Compressed air leaves a toy car's hand-pumped store through this piece and enters a soft hose.

- Datum: the flat face of the outlet, on its axis.
- Inward: a pocket 8.9 mm wide and 2.5 mm deep for a 6 × 1.8 mm O-ring, then a 6.3 mm bore to a depth of 5.5 mm.
- A cap nut holds the piece on the face. It leaves 1.5 mm between face and nut over a diameter of 14.8 mm. It is put on from the hose side and has an 11.5 mm hole.
- Hose: silicone, 5 mm outside and 2 mm inside, pushed on by hand.
- A mast stands 45 mm in front of the face; the hose must turn aside before it.
- 3 bar, so up to 19 N pushing the piece out.
- 30,000 a year.

I mould it in ABS, parted along the axis, with a core from each end for the airway. The core at the spigot's end also forms the outside of the spigot and the flat face of the flange, so no parting line runs under the O-ring.

A 6 mm spigot, 5 mm long, carries the O-ring into its pocket and is centred by the bore behind it. The pocket leaves about 1.4 mm for the 1.8 mm cord, so the ring is squeezed by a fifth and seals without depending on the nut's tightness. A 14 × 1.5 mm flange fills the space under the nut and takes the 19 N.

Everything outside the flange has to pass the nut, so the largest collar there is 11 mm. Beyond it comes a ribbed 7 mm neck.

The hose nipple is 3.6 mm with a 4.2 mm barb. Its tip is 1.9 mm, so it enters the slack hose's 2 mm bore with 0.1 mm to spare, and behind it a 30° cone widens the hose. A 2.2 mm tip would be 0.2 mm wider than that bore, butt against the hose and be hard for a child to start. The 1.9 mm leaves a 0.25 mm edge round the 1.4 mm airway. The piece stands out 27 mm and leaves 18 mm for the hose to turn.

CAD program (build123d, mm):

```python
"""Nozzle. The kit's plug-in outlet: a spigot that passes its ring into a pilot bore, flange, collar, ribbed neck and hose nipple; z = 0 is the face of the outlet."""

from math import radians, tan
from build123d import *

DRAFT = 0.6
LEAD_IN = 0.4
NOZZLE_FLANGE, NOZZLE_COLLAR, NOZZLE_NECK, NOZZLE_LENGTH = (14, 1.5), 11, 7, 27
NOZZLE_RING = (6, 1.8)
NOZZLE_SPIGOT = 5
NIPPLE, NIPPLE_BARB, NIPPLE_BORE, NIPPLE_LENGTH, NIPPLE_COLLAR, HOSE_GRIP = 3.6, 4.2, 1.4, 8, (5, 1), 6
NIPPLE_TIP, NIPPLE_LEAD = 1.9, 30  # the tip enters the slack hose, 2 in bore; the cone behind it then widens the hose


def lean(depth, angle=DRAFT):
    return depth * tan(radians(angle))


def facing(origin, way):
    return Plane(origin, z_dir=way)


def outline(*points, on=Plane.XY):
    with BuildSketch(on) as sketch:
        with BuildLine():
            Polyline(*points, close=True)
        make_face()
    return sketch.sketch


def section(*points):
    """Half a section through a round piece, as (radius, z)."""
    return outline(*points, on=Plane.XZ)


def turned(profile):
    with BuildPart() as feature:
        revolve(profile, Axis.Z)
    return feature.part


def taper(diameter, start, end, angle=DRAFT):
    """A round pin or bore on the z axis that narrows from start to end."""
    return turned(section((0, start), (diameter / 2, start), (diameter / 2 - lean(abs(end - start), angle), end), (0, end)))


def nipple(length=NIPPLE_LENGTH, collar=False):
    """A hose nipple that stands on z = 0, with a barb behind its tip, and perhaps a collar up to which the hose is pushed."""
    r, barb, stop = NIPPLE / 2, NIPPLE_BARB / 2, length - HOSE_GRIP - 0.1
    crest = length - (barb - NIPPLE_TIP / 2) / tan(radians(NIPPLE_LEAD))
    with BuildPart() as feature:
        revolve(section((0, -0.5), (r, -0.5), (r, crest - 0.4), (barb, crest - 0.3), (barb, crest), (NIPPLE_TIP / 2, length), (0, length)), Axis.Z)
        if collar:
            revolve(section((0, stop + 0.1), (NIPPLE_COLLAR[0] / 2, stop), (NIPPLE_COLLAR[0] / 2, stop - NIPPLE_COLLAR[1]), (0, stop - NIPPLE_COLLAR[1] - 0.1)), Axis.Z)
    return feature.part


flange, thick = NOZZLE_FLANGE[0] / 2, NOZZLE_FLANGE[1]
collar, neck, stem, spigot = NOZZLE_COLLAR / 2, NOZZLE_NECK / 2, NOZZLE_RING[0] / 2, NOZZLE_SPIGOT
root = NIPPLE_LENGTH - NOZZLE_LENGTH
with BuildPart() as piece:
    revolve(section((0, spigot), (stem - LEAD_IN, spigot), (stem - 0.02, spigot - LEAD_IN), (stem + 0.03, 0), (flange, 0), (flange, -thick), (stem, -thick - 0.2), (stem, -9.4), (collar, -9.6), (collar, -11.2), (neck, -11.4),
                    (neck, -14.5), (neck + 0.5, -14.8), (neck + 0.5, -15.6), (neck, -15.9), (neck, -17), (neck + 0.5, -17.3), (neck + 0.5, root + 0.5), (neck, root + 0.1), (0, root)), Axis.Z)
    with Locations(facing((0, 0, root), (0, 0, -1))):
        add(nipple())
    add(taper(3.4, spigot, root + 1), mode=Mode.SUBTRACT)
    add(taper(NIPPLE_BORE, -NOZZLE_LENGTH, root + 1), mode=Mode.SUBTRACT)

result = piece.part
```
